A servo's crank sets the angle of a prosthetic foot through this connecting piece, while the foot is in the air. We need 200 a year.

It joins two stainless steel 4 mm pins, 69 mm apart: one on the crank, one on the foot's carrier. Sideways, count from the carrier's face. The crank's arm ends at 0.3, the carrier pin's head begins at 3.8, and the servo's boss begins at 4.0. The crank's hub, 13 mm across, lies in the same layer. The line between the pins passes 9.5 mm from the hub's centre in the last toes-up setting, and 9.0 mm at the stop 2° beyond, which is reached only when the foot is set by hand.

A stalled servo puts up to 740 N on it, at the toes-down stop, in push or pull. Movement is slow and occasional, the place is wet, and nobody will oil it.

Two steel pins turn in it, wet and without oil, so the piece is its own bearing: phosphor bronze, which needs no bushes. It is flat, so it is laser cut from 3 mm plate, and both eyes are drilled and reamed in one jig to hold the 69 mm.

Three millimetres fit between arm and screw head with 0.2 and 0.3 mm to spare. The hub sets the width. In the last toes-up setting there are 9.5 − 6.5 = 3.0 mm from the line of pull to the hub, so a shank 5 mm wide clears it by 0.5 mm. At the stop nothing is left, and the two may touch lightly.

The eyes are 9 mm across with 4.05 mm bores, chamfered on one side. Beside the bore, 740 / (4.95 × 3) gives 50 MPa. In push the strip would buckle at about 2,500 N, over three times the load.

The part in FreeCAD (millimetres):

```python
"""Link. The carrier's pin is at the origin; z = 0 is the side toward the carrier, 0.5 mm from the carrier's face, and z points away from it."""

import math

import FreeCAD as App
import Part
from FreeCAD import Vector

LEAD_IN = 0.3  # chamfer of bores that take a shaft or bush
PIN_PLAY = 0.05
LINK_L = 69
LINK_T = 3
LINK_W = 5
EYE_R = 4.5
PIN_D = 4


def link_outline():
    radius = 2  # fillets between the eyes and the bar
    reach = EYE_R + radius
    cy = LINK_W / 2 + radius
    cx = math.sqrt(reach**2 - cy**2)
    eye_x, eye_y = cx * EYE_R / reach, cy * EYE_R / reach
    # middle of the fillet, halfway between its directions to the eye and to the bar
    middle = Vector(cx, cy, 0) + Vector(-cx / reach, -cy / reach - 1, 0).normalize() * radius

    edges = []
    # counterclockwise: a side of the bar, then the eye at its end with a fillet on each side
    for x, way in ((LINK_L, -1), (0, 1)):
        bar_start = Vector(LINK_L - x - way * cx, way * LINK_W / 2, 0)
        bar_end = Vector(x + way * cx, way * LINK_W / 2, 0)
        eye_start = Vector(x + way * eye_x, way * eye_y, 0)
        eye_end = Vector(x + way * eye_x, -way * eye_y, 0)
        next_bar = Vector(x + way * cx, -way * LINK_W / 2, 0)
        edges += [
            Part.LineSegment(bar_start, bar_end).toShape(),
            Part.Arc(bar_end, Vector(x + way * middle.x, way * middle.y, 0), eye_start).toShape(),
            Part.Arc(eye_start, Vector(x - way * EYE_R, 0, 0), eye_end).toShape(),
            Part.Arc(eye_end, Vector(x + way * middle.x, -way * middle.y, 0), next_bar).toShape(),
        ]
    return Part.Face(Part.Wire(edges))


link = link_outline().extrude(Vector(0, 0, LINK_T))
hole_r = (PIN_D + PIN_PLAY) / 2
for x in (0, LINK_L):
    link = link.cut(Part.makeCylinder(hole_r, LINK_T, Vector(x, 0, 0)))
    link = link.cut(Part.makeCone(hole_r, hole_r + LEAD_IN, LEAD_IN, Vector(x, 0, LINK_T - LEAD_IN)))

result = link
Part.show(result)
```
